- A gloss black accent strip for the right side of a white robot base, on the cover's rear half.
- Datum: the vertical seam between the cover's front and rear halves, at floor level; y rearward.
- The cover's surface leans in 1 in 10. Seen from above it is nearly straight to y = 167, then turns inward round a 93 mm radius.
- The stripe runs from the seam to y = 200, between about 140 and 166 mm above the floor. A matching strip on the front half continues it, and ends 0.4 mm short of the seam.
- The two halves slide apart for service, with their strips on.
- The skirt below stands at least 10 mm farther out; the strip stays inside it.
- No load but wiping and brushing past chairs. No holes may be made in the cover.
- 1,000 a year.

Past y = 167 the cover turns in by about 8 mm before the strip ends. A flat strip bent round that corner would keep pulling at its adhesive, and its far end would lift. The strip is therefore moulded to the cover's own curve and lean, in gloss black ABS, and lies on the surface without stress.

It is 1.5 mm thick, well inside the skirt, and follows the cover at constant thickness. Adhesive tape holds it, since the cover may not be drilled.

The main run is 24 mm high, from 142 to 166 mm above the floor. Near the seam both edges slope down a little, and the corners at the far end are rounded to 1.5 mm.

The front end stops 0.4 mm behind the seam. With the other strip's 0.4 mm this leaves a 0.8 mm gap, so the halves part without the strips catching.

CAD program (build123d, mm):

```python
"""Right trim, in its place on the robot: x = 0 is the robot's middle plane, with the strip on the side of -x; y = 0 is the seam, z = 0 the floor. It is drawn on the left and mirrored."""

from build123d import *

WIDE_SEAM = 0.8
CORNER_X, CORNER_Y, END_BOW, SIDE_BOW = 138, 162, 6, 3
BAND_Z, BAND_R, BAND_LEAN = 74.5, 101, 0.1
BAND_TOP = 191
TRIM = [(-101, 145), (-88, 161), (-10, 161), (10, 166), (200, 166), (200, 142), (8, 142), (-4, 137), (-24, 145)]  # y, z
TRIM_T = 1.5
REAR = 1


def plan(r, z=0, cx=CORNER_X, cy=CORNER_Y, front=END_BOW, rear=END_BOW, side=SIDE_BOW):
    """Four corner arcs of radius r, joined by bows that leave them at the given angles."""
    with BuildSketch(Plane.XY.offset(z)) as outline:
        with BuildLine():
            corners = [CenterArc((cx, cy), r, side, 90 - side - rear), CenterArc((-cx, cy), r, 90 + rear, 90 - side - rear),
                       CenterArc((-cx, -cy), r, 180 + side, 90 - side - front), CenterArc((cx, -cy), r, 270 + front, 90 - side - front)]
            for a, b, bow in zip(corners, corners[1:] + corners[:1], (rear, side, front, side)):
                TangentArc(a @ 1, b @ 0, tangent=a % 1) if bow else Line(a @ 1, b @ 0)
        make_face()
    return outline.sketch


def stack(rows, **outline):
    """A solid through plans at (height, radius)."""
    with BuildPart() as solid:
        loft([plan(r, z, **outline) for z, r in rows], ruled=True)
    return solid.part


def block(x, y, z):
    """A box between two limits along each axis."""
    (x0, x1), (y0, y1), (z0, z1) = sorted(x), sorted(y), sorted(z)
    return Solid.make_box(x1 - x0, y1 - y0, z1 - z0, Plane((x0, y0, z0)))


FAR = 320  # past every outline


def band_r(z):
    return BAND_R - (z - BAND_Z) * BAND_LEAN


def band_skin(inset=0):
    return stack([(z, band_r(z) - inset) for z in (BAND_Z, BAND_TOP)])


def trim_outline():
    with BuildPart() as prism:
        with BuildSketch(Plane.YZ.offset(CORNER_X)) as outline:
            Polygon(*TRIM[::-1], align=None)
            fillet(outline.vertices(), 1.5)
        extrude(amount=120)
    return prism.part


def trim(end):
    """The part of the left trim that is stuck on one part of the band."""
    with BuildPart() as strip:
        add(band_skin(-TRIM_T))
        add(trim_outline(), mode=Mode.INTERSECT)
        add(band_skin(), mode=Mode.SUBTRACT)
        add(block((0, FAR), (end * WIDE_SEAM / 2, end * FAR), (0, FAR)), mode=Mode.INTERSECT)
    return strip.part


def make_left_trim():
    return trim(REAR)


part = make_left_trim()

with BuildPart() as other:
    mirror(part, about=Plane.YZ)

result = other.part
```
